Design the shaft that links two reductions in a small valve actuator. Lengths are in mm from the rear face of the rear bearing.

- Two ball bearings with 4 mm bore: 0 to 4, and 34 to 38. Each carries up to 150 N. The shaft needs about 0.2 mm of end play at each end.
- Incoming wheel: 5.5 mm bore, 4 wide, tempered steel, from 11 to 15; it goes on from the rear and brings 0.8 N m at the peak.
- Outgoing mesh: a wheel of 57 teeth, module 0.6, shift -0.3, from 16 to 22, 20.7 away; tooth force 224 N at the peak.
- The shaft makes about 20 turns a stroke, for 36,500 strokes, in grease.

The actuator has one; 2,000 are built a year.

At 20 turns a stroke each tooth is loaded some 730,000 times, so this pinion gets a hard case: 16MnCr5, turned, knurled, hobbed and hardened. Teeth and shaft are one piece. The tooth roots lie at 6.06 mm, which leaves no room for a separate pinion on a 5.5 mm shaft.

The centre distance gives 12 teeth, shifted by +0.3 against undercut. They run from 15 to 22.3, so they cover the wheel, and their rear face is the stop for the incoming one. That wheel slides over a 5.45 mm pilot and is pressed onto a knurl of 5.55 mm.

In front of the teeth the shaft stays 5.5 mm thick and bends with about 110 MPa at the peak. The journals are ground to 3.98 mm after hardening, each with a relief 1 mm wide beside it. The shoulders stand 0.2 mm off the bearings at both ends.

The model, in CadQuery:

```python
"""Middle pinion."""

import math
import cadquery as cq

LEAD_IN, EDGE_BREAK = 0.5, 0.3
BOSS_Z = -47
POST_Z = -79


def polar(centre, distance, angle):
    return centre[0] + distance * math.cos(math.radians(angle)), centre[1] + distance * math.sin(math.radians(angle))


BALL_BORE, BALL_WIDTH, BALL_FLANGE_T = 4, 4, 1  # F684: 0.22 kN against 0.15
SLIP = -0.02
KNURLED = 0.05
END_PLAY, RELIEF_W, RELIEF_DEPTH = 0.2, 1, 0.2
MODULE, PINION_TEETH, PINION_FACE = 0.6, 12, -60
WHEEL_FACE, WHEEL_WIDTH, WHEEL_BORE = -67, 4, 5.5
SHIFT, BACKLASH, PRESSURE_ANGLE, PINION_LEAD = 0.3, 0.05, 20, 0.3  # shift in modules; backlash in mm off every tooth


def tip_d(module, teeth, shift):
    return module * (teeth + 2 + 2 * shift)


def toothed(module, teeth, shift, z, width):
    """Involute spur teeth with round roots, one tooth on +x."""
    alpha, pitch_r = math.radians(PRESSURE_ANGLE), module * teeth / 2
    base, tip = pitch_r * math.cos(alpha), tip_d(module, teeth, shift) / 2
    root = tip - 2.25 * module
    thickness = module * (math.pi / 2 + 2 * shift * math.tan(alpha)) - BACKLASH

    def half(r):
        roll = math.acos(min(base / r, 1))
        return math.degrees(thickness / (2 * pitch_r) + math.tan(alpha) - alpha - math.tan(roll) + roll)

    foot = root + 0.2 * module
    radii = [foot + (tip - foot) * k / 4 for k in range(5)]
    step = 360 / teeth
    gear = cq.Workplane("XY", origin=(0, 0, z)).moveTo(*polar((0, 0), foot, -half(foot)))
    for k in range(teeth):
        at = step * k
        rise, fall = ([polar((0, 0), r, at + way * half(r)) for r in radii] for way in (-1, 1))
        gear = (gear.spline(rise[1:], includeCurrent=True)
                .threePointArc(polar((0, 0), tip, at), fall[-1])
                .spline(fall[-2::-1], includeCurrent=True)
                .threePointArc(polar((0, 0), root, at + step / 2), polar((0, 0), foot, at + step - half(foot))))
    return gear.close().extrude(width)


def circles(body, z, d):
    return body.edges("%CIRCLE").filter(lambda e: abs(e.Center().z - z) < 1e-3 and abs(2 * e.radius() - d) < 1e-3)


face, relief = POST_Z + BALL_FLANGE_T, BALL_BORE - 2 * RELIEF_DEPTH
start = face - BALL_WIDTH
shoulder = BOSS_Z - BALL_FLANGE_T - END_PLAY
end = BOSS_Z - BALL_FLANGE_T + BALL_WIDTH

# each step as (diameter, where it ends)
steps = [(BALL_BORE + SLIP, face + END_PLAY - RELIEF_W), (relief, face + END_PLAY),
         (WHEEL_BORE - KNURLED, WHEEL_FACE - WHEEL_WIDTH), (WHEEL_BORE + KNURLED, WHEEL_FACE),
         (WHEEL_BORE, shoulder), (relief, shoulder + RELIEF_W), (BALL_BORE + SLIP, end)]

points, z = [(0, 0)], 0
for d, top in steps:
    points += [(d / 2, z), (d / 2, top - start)]
    z = top - start
points.append((0, z))

shaft = cq.Workplane("XZ").polyline(points).close().revolve(360, (0, 0, 0), (0, 1, 0))
shaft = shaft.faces("<Z or >Z").edges("%CIRCLE").chamfer(LEAD_IN)
for d, z in [(WHEEL_BORE - KNURLED, face + END_PLAY), (WHEEL_BORE, shoulder)]:
    shaft = circles(shaft, z - start, d).chamfer(EDGE_BREAK)

rear, front = WHEEL_FACE - start, PINION_FACE + PINION_LEAD - start
result = shaft.union(toothed(MODULE, PINION_TEETH, SHIFT, rear, front - rear))
```
